Close one end of a conveyor roller and hold its bearing. The roller is an aluminium tube, 65 mm outside, bored to 62 mm (JS7) for a depth of 13 mm. Count distances from the tube's end face.

The bearing is a sealed 6002: 15 x 32 x 9 mm. Its outer face belongs 1 mm beyond the tube's end. A fixed axle's 15 mm journal passes outward through it. The axle's shoulder is on the inner side, 0.3 mm short of the bearing, which gives the roller its end float. A stationary steel plate begins 4 mm beyond the tube's end.

The belt's pull puts about 720 N on this bearing, always from the same side, while the roller turns round it. Neither the bearing's outer ring nor the part in the tube may creep. Dust should find it hard to reach the bearing. We need 1,000 a year.

The load circles round both fits, so both must be tight and concentric. I turn the part from 6061-T6 and cut spigot, rim and bearing seat in one chucking. Only the parted back is faced separately.

The spigot is 62.09 mm, about 0.09 mm tight in the tube. The bearing sits almost wholly within the tube, so its load doesn't lever on the joint. A spigot 12 mm long is therefore enough, and no pins are needed.

The bearing's seat is 31.98 mm, a light press. The bearing goes in from the inner side, up to a lip 2 mm thick with a 27 mm opening. The lip locates the outer ring, clears the axle and covers the ring's edge against dust.

A 3 mm rim, 65 mm across, continues the tube's surface and stops the pressing. It leaves 1 mm to the stationary plate.

The model, in CadQuery:

```python
"""Plain end."""

import cadquery as cq

LEAD_IN = 0.4
ROLLER_D = 65
TUBE_SEAT_D = 62
RIM_L = 3
PLAIN_SPIGOT_L = 12
BEARING_D = 32
BEARING_W = 9
BEARING_RELIEF_D = 27
BEARING_LIP = 2
BEARING_SEAT_D, SPIGOT_D = BEARING_D - 0.02, TUBE_SEAT_D + 0.09  # press fits, at the middle of their bands
END_HOLLOW_D = 48
CHAMFER = 0.5

hollow = END_HOLLOW_D
length = PLAIN_SPIGOT_L

spigot, seat, rim, tip = SPIGOT_D / 2, BEARING_SEAT_D / 2, ROLLER_D / 2, RIM_L
lip, mouth = tip - BEARING_LIP, tip - BEARING_LIP - BEARING_W - 0.5
outside = [
    (spigot - CHAMFER, -length),
    (spigot, -length + CHAMFER),
    (spigot, 0),
    (rim, 0),
    (rim, tip - CHAMFER),
    (rim - CHAMFER, tip),
]
inside = [
    (BEARING_RELIEF_D / 2, tip),
    (BEARING_RELIEF_D / 2, lip),
    (seat, lip),
    (seat, mouth + LEAD_IN),
    (seat + LEAD_IN, mouth),
    (hollow / 2, mouth),
    (hollow / 2, -length),
]

result = (
    cq.Workplane("XZ")
    .polyline(outside + inside)
    .close()
    .revolve(360, (0, 0, 0), (0, 1, 0))
)
```
